Top plate of a winding machine's cabinet; it carries the deck with the mechanics. 50 a year.

Positions in mm from the middle of the deck's posts, x along the wire, y towards the back:

- Cabinet: 475 x 460, middle at (-7.5, 0); its corner gussets have 6.6 mm holes, 372 x 357 apart
- Posts at (±200, ±125), M8 studs 12 long; a frame rail lies under the right-hand pair
- Passing through: gearbox plate, 90 square (-164, -50), lowered in with the deck; actuator, 42 square, with leads (134, -50); shaft cup 21.7 (84, -10); grommet 22 (-20, -50); M20 gland (85, 130); emergency stop (105, 185), nut 29 across corners, two M4 screws 56 apart
- Underneath: valves, window covers, cable saddles, and the plate's earth lead on an M4 screw with a toothed washer
- No other way in for wire dust
- Wire pull: 200 N, 588 above the bench. Feet: 186 from the cabinet's middle, along x. The machine, 44 kg without this plate and 80 at most with it, mustn't tip before it is screwed down.

Weight is useful here, which is why I choose steel plate. The wire tips the machine with 200 N x 0.588 m = 118 N m. At 15 mm the plate weighs 24 kg, and 68 kg x 9.81 x 0.186 m = 124 N m holds. A 10 mm plate would weigh 16 kg; 60 kg hold only 109 N m, and the machine would tip.

The thickness also hides the posts' 12 mm studs. If they came through, the right-hand pair would meet the frame rail.

Outline and windows are laser-cut in S235; the threaded holes are drilled and tapped in a jig, and the plate is painted. The drive window is 97 x 100 mm, 5 mm clear of the gearbox plate on three sides and 2 mm on the left. With 5 mm there too, its left edge would lie at x = -214 and miss the cover underneath, which ends at -213; the frame rail begins at -213.5, and wire dust would fall through the 0.5 mm slit between them. At x = -211 the cover laps this edge by 2 mm. The actuator's is 60 x 80 mm, with room for its leads. A 36 mm hole clears the emergency stop's nut.

Threads for cabinet, valves, covers, saddles and earth are blind, from below. The M6 core holes end 4 mm under the top, so no dust gets through.

The model, in CadQuery:

```python
"""Table."""

import cadquery as cq

G_EIGHTH, G_QUARTER = 9.73, 13.16
PITCH = {2: 0.4, 3: 0.5, 4: 0.7, 5: 0.8, 6: 1, 8: 1.25, 10: 1.5, 20: 1.5, G_EIGHTH: 0.907, G_QUARTER: 1.337}  # M20: gland thread, EN 60423
cabinet_l = 475
cabinet_w = 460
corner_r = 5
cabinet_x = -7.5
sheet_t = 1.5
tube = 30
frame_l, frame_w = cabinet_l - 2 * sheet_t, cabinet_w - 2 * sheet_t
bay_l = frame_l - 2 * tube
bay_w = frame_w - 2 * tube
gusset_hole = 20
table_t = 15
post_grid = (400, 250)
table_thread = 8
line_y = -50  # the wire, the spool and the traverse share this plane
spool_x, lift_x = -164, 134
drive_window, drive_window_at = (97, 100), (spool_x + 1.5, line_y)  # off the spool's axis, so that the cover underneath laps its left edge
lift_window, lift_window_at, window_r = (60, 80), (138, -62), 4
lift_cover_pitch = 74
drive_cover_pitch = 114
line_gland_at = (85, 130)
line_gland_d = 20
top_stop_at = (105, 185)
top_stop_hole = 36
stop_plate_pitch = 56
lead_seal_at = (-20, line_y)
lead_seal_d = 22
table_earth_at = (-61, -10)
valve_at = (0, 32.5)
valve_pitch = 22
dump_at = (-133, 52)
dump_pitch = 52
table_ties = {"sensors": (-20, -100, 90), "sensors front": (45, -125, 0), "cylinder": (45, -45, 90), "cylinder front": (85, -105, 135), "brake": (160, -115, 90),
              "door": (-165, 125, 0), "panel": (-100, -12, 135), "earth": (-61, -95, 90), "valve": (45, 45, 90), "stop": (-10, 160, 0)}  # tie saddles: place and turn
shaft_grid = (100, 80)
long_guide_at = (-shaft_grid[0] / 2, shaft_grid[1] / 2)  # from the middle of the four guide shafts; this one is the longest and dips into the shaft cup
cup_hole = 22


def grid(dx, dy, at=(0, 0)):
    """The corners of a rectangle; a pair if one side is 0."""
    return [(at[0] + x, at[1] + y) for x in sorted({-dx / 2, dx / 2}) for y in sorted({-dy / 2, dy / 2})]


def rounded_plate(length, width, r, at):
    """A plate of the table's thickness, its top at z = 0."""
    return cq.Workplane("XY", origin=(*at, 0)).rect(length, width).extrude(-table_t).edges("|Z").fillet(r)


def tapped(body, points, d, depth, below=True):
    """Blind threads from below or from the top, with their core holes three pitches deeper."""
    z, way = (-table_t, 1) if below else (0, -1)
    plane = cq.Workplane("XY", origin=(0, 0, z))
    thread = plane.pushPoints(points).circle(d / 2).extrude(way * depth)
    core = plane.pushPoints(points).circle(round(d - PITCH[d], 1) / 2).extrude(way * (depth + 3 * PITCH[d]))
    return body.cut(thread).cut(core)


post_at = grid(*post_grid)
cup_at = (lift_x + long_guide_at[0], line_y + long_guide_at[1])
window_screw_at = grid(lift_cover_pitch, 0, lift_window_at) + grid(0, drive_cover_pitch, (spool_x, line_y))
table_m4_at = [table_earth_at, *window_screw_at, *grid(0, dump_pitch, dump_at), *[at[:2] for at in table_ties.values()]]
gusset_hole_at = grid(bay_l - 2 * gusset_hole, bay_w - 2 * gusset_hole, (cabinet_x, 0))

table = (
    rounded_plate(cabinet_l, cabinet_w, corner_r, (cabinet_x, 0))
    .cut(rounded_plate(*drive_window, window_r, drive_window_at))
    .cut(rounded_plate(*lift_window, window_r, lift_window_at))
    .copyWorkplane(cq.Workplane("XY"))
    .pushPoints([top_stop_at]).hole(top_stop_hole)
    .pushPoints([lead_seal_at]).hole(lead_seal_d)
    .pushPoints(post_at).hole(8)  # M8; they take the lifting eyes before the posts go in
    .pushPoints([line_gland_at]).hole(line_gland_d)  # M20 x 1.5
    .pushPoints([cup_at]).hole(cup_hole)
)
table = tapped(table, grid(stop_plate_pitch, 0, top_stop_at), 4, table_thread, below=False)
table = tapped(table, gusset_hole_at, 6, table_thread)
table = tapped(table, table_m4_at, 4, table_thread)  # earth, window covers, dump valve and tie saddles
table = tapped(table, grid(0, valve_pitch, valve_at), 3, table_thread)  # valve

result = table
```
